When a drive unit is raised, a roller pushes up under this disc on its column. Datum: the disc's underside, on the column's axis.
- Column: a 35 mm shoulder under the disc, then an M30 thread whose end lies 14 mm above the datum.
- Nut: 45 mm across and 7 mm high, flush with the column's end. The disc must be held against turning while the nut is tightened.
- Roller: 13 mm diameter, running between 37 and 46 mm from the axis; load 1,060 N.
- A crank face stands 46.5 mm from the axis.
- The column turns 90° each way, so the roller may meet any part of the rear half.
- Yearly need: 600.

A small roller under 1,060 N makes nearly a line contact, which would groove soft steel. I choose 42CrMo4, turned from a sawn slice, hardened, and ground on the roller's track. A full disc offers that track at every steering angle.

The diameter is 90 mm: it covers the roller almost to its outer end and stays 1.5 mm short of the crank. The nut's position fixes the clamped thickness at 7 mm. Outside the nut I keep 9 mm, so the nut sits in a recess of 52 × 2 mm.

The disc bends most at the nut's edge. Counting only 45 mm of width, that is 1,060 × 18.5 / 367 = 53 MPa, low for this steel.

The 30.2 mm bore slips over the thread. Three blind 4 mm holes on top take a pin spanner while the nut is tightened; they don't reach the track.

The model, in FreeCAD:

```python
"""Lifting disc."""

import math

import FreeCAD as App
import Part
from FreeCAD import Vector

LEAD = 0.5
CHAMFER = 1
DISC_D = 90
DISC_T = 9
DISC_BORE = 30.2
DISC_RECESS = (52, 2)  # the nut lies in it
DISC_HOLE, DISC_HOLE_R, DISC_HOLE_DEEP, DISC_HOLE_ANGLES = 4, 36, 4, (225, 270, 315)


def at_angle(radius, degrees):
    return radius * math.cos(math.radians(degrees)), radius * math.sin(math.radians(degrees))


disc = Part.makeCylinder(DISC_D / 2, DISC_T)
disc = disc.cut(Part.makeCylinder(DISC_BORE / 2, DISC_T + 2, Vector(0, 0, -1)))
disc = disc.makeChamfer(LEAD, [e for e in disc.Edges if isinstance(e.Curve, Part.Circle)])

recess_z = DISC_T - DISC_RECESS[1]
disc = disc.cut(Part.makeCylinder(DISC_RECESS[0] / 2, DISC_RECESS[1] + 1, Vector(0, 0, recess_z)))
recess_edges = [
    e for e in disc.Edges
    if isinstance(e.Curve, Part.Circle)
    and abs(e.Curve.Radius - DISC_RECESS[0] / 2) < 0.01
    and abs(e.CenterOfMass.z - recess_z) < 0.01
]
disc = disc.makeChamfer(CHAMFER, recess_edges)

# for a pin spanner, while the nut is tightened
for a in DISC_HOLE_ANGLES:
    hole_base = Vector(*at_angle(DISC_HOLE_R, a), DISC_T - DISC_HOLE_DEEP)
    disc = disc.cut(Part.makeCylinder(DISC_HOLE / 2, DISC_HOLE_DEEP + 1, hole_base))

result = disc
Part.show(result)
```
